A gripper jaw has a carriage with a channel along it, through which a thin steel cover strip runs. This part closes the channel and carries the yoke that holds the gripping pins.

Datum: the middle of the carriage's front plane, x along the channel.
- Carriage: 145 × 78 mm. It touches the part only on two cheeks, outside z ±26.5. M6 threads at x ±57.5, z ±31.5, and for the yoke at x ±32.5, z ±29.5. Dowel seats, 5 mm: a round hole at (−45, 32), and at (45, −32) a slot that points at it.
- Strip: 50 mm wide, running 0.6 mm behind the plane. It must stay free.
- Yoke: flat back, four M6 screws that reach the carriage's threads. Two centring sleeves, 12 mm across and 5 mm long, sit round the screws at (−32.5, −29.5) and (32.5, 29.5), half in each part.
- Load: 1,600 N along x, 213 mm in front of the yoke's seat.
- The strip has to be replaceable.
- Yearly need: 40.

The load tips the yoke with 1,600 × 0.213 = 341 N m, and this plate lies in between. It is milled from 7075, 12 mm thick, with the carriage's outline of 145 × 78 mm and a flat back, so nothing reaches toward the strip.

The yoke's screws pass through 6.6 mm holes into the cheeks. They clamp the plate between yoke and carriage, so it isn't left to carry the moment across the open channel on threads of its own.

Four more M6 screws hold the plate when the yoke is off. Their heads sit in counterbores 6.5 mm deep, which leaves 5.5 mm of metal under them.

Two reamed 5 mm holes, set diagonally, take the dowels that place the plate on the cheeks. Seats 12 mm across and 2.6 mm deep take half of each centring sleeve. Two spare M6 threads lie on the centre line at x ±51. The front edges have a 0.5 mm chamfer.

CAD program (CadQuery, mm):

```python
"""Carriage top. The carriage's front plane, the brief's datum, lies at y = -13 here; the front looks toward -y."""

import cadquery as cq

DOWEL_LEAD = 0.3
CARRIAGE_L = 145
CARRIAGE_H = 78
TOP_Y = -13
YOKE_Y = -25
EAR_X = 32.5
EAR_Z = 29.5

TOP_T = TOP_Y - YOKE_Y
TOP_DOWELS = [(-45, 32), (45, -32)]
SPARE_TAPS = [(-51, 0), (51, 0)]
SLEEVE_D = 12
SLEEVE_SEAT = 2.6
SLEEVES = [(-EAR_X, -EAR_Z), (EAR_X, EAR_Z)]

part = (
    cq.Workplane("XZ", origin=(0, TOP_Y, 0))
    .rect(CARRIAGE_L, CARRIAGE_H)
    .extrude(TOP_T)
    .faces("<Y")
    .edges()
    .chamfer(0.5)
)

# top screws, dowels, spare taps and yoke passes
part = (
    part.copyWorkplane(cq.Workplane("XZ", origin=(0, YOKE_Y, 0)))
    .rarray(2 * 57.5, 2 * 31.5, 2, 2)
    .cboreHole(6.6, 11, 6.5)
    .pushPoints(TOP_DOWELS)
    .cskHole(5, 5 + 2 * DOWEL_LEAD, 90)
    .pushPoints(SPARE_TAPS)
    .hole(6)
    .rarray(2 * EAR_X, 2 * EAR_Z, 2, 2)
    .hole(6.6)
)

# bored sleeve seats with their lead-ins
part = (
    part.pushPoints(SLEEVES)
    .circle(SLEEVE_D / 2)
    .cutBlind(-SLEEVE_SEAT)
    .faces("<Y")
    .edges("%CIRCLE")
    .edges(cq.selectors.RadiusNthSelector(-1))
    .chamfer(0.3)
)

result = part
```
